Six hundred times a year we need the closed lower end of a steam chamber, in which 3 litres of purified water boil at up to 134 °C and 0.21 MPa, with a test at 0.63 MPa that may leave no dent or bulge. Its upper edge, the datum, joins a cylinder of 300 mm bore and 2 mm wall, and in its centre it receives a round boss of 100 mm diameter, which carries heater and drain and has its upper face 64 mm below that edge. A loose grid with two loaded baskets, 150 N together, stands on its inner surface at a radius of 127 mm, 40 mm below the edge, and every millimetre of depth raises the chamber's loading height.

A flat plate cannot do this: 2 mm thick and held at its edge, it would see 0.75 x 0.21 x (150 / 2)² = 890 MPa even at working pressure. A hemisphere would be strong but 150 mm deep. The shape between them is a shallow crown of 300 mm radius, joined to the wall by a 30 mm knuckle.

The knuckle is the most stressed place. At test it sees about 0.63 x 300 x 1.54 / (2 x 2) = 73 MPa, where 1.54 is the usual factor for this ratio of radii. The yield of 316L is about 200.

Spinning suits a round dish at 600 a year, as it needs only a simple former. The knuckle is 15 times the sheet's thickness, so the metal flows round it easily.

A 10 mm straight edge keeps the girth weld out of the knuckle. The crown reaches out to a radius of 133 mm, so the grid's feet stand on it and not on the steep part. The central hole is 100 mm, for the boss.

The model, in FreeCAD:

```python
"""Dished bottom."""

from math import asin, cos, pi, sin, sqrt
import FreeCAD as App
import Part
from FreeCAD import Vector

BORE_R = 150
WALL = 2
STRAIGHT = 10
CROWN = 300
KNUCKLE = 30
BOSS_R = 50
CROWN_Z = sqrt((CROWN - KNUCKLE) ** 2 - (BORE_R - KNUCKLE) ** 2) - STRAIGHT  # centre of the crown, over the shell's lower edge


def arc(centre, radius, start, end):
    """Arc in the XZ plane, its angles in radians from +x towards +z."""
    points = [centre + Vector(radius * cos(a), 0, radius * sin(a)) for a in (start, (start + end) / 2, end)]
    return Part.Arc(*points).toShape()


def bottom_line(out=0):
    """Torispherical head in the proportions of DIN 28011, but taken from the bore and not the outside diameter; from the boss to the shell's edge; out from its inner face."""
    first, last = asin(BOSS_R / (CROWN + out)), asin((BORE_R - KNUCKLE) / (CROWN - KNUCKLE))
    return [
        arc(Vector(0, 0, CROWN_Z), CROWN + out, first - pi / 2, last - pi / 2),
        arc(Vector(BORE_R - KNUCKLE, 0, -STRAIGHT), KNUCKLE + out, last - pi / 2, 0),
        Part.makeLine(Vector(BORE_R + out, 0, -STRAIGHT), Vector(BORE_R + out, 0, 0)),
    ]


inner, outer = bottom_line(), bottom_line(WALL)
boss_end = Part.makeLine(inner[0].Vertexes[0].Point, outer[0].Vertexes[0].Point)
shell_end = Part.makeLine(inner[-1].Vertexes[-1].Point, outer[-1].Vertexes[-1].Point)
profile = Part.Face(Part.Wire(inner + [shell_end] + outer[::-1] + [boss_end]))

result = Part.makeSolid(profile.revolve(Vector(0, 0, 0), Vector(0, 0, 1), 360))
Part.show(result)
```
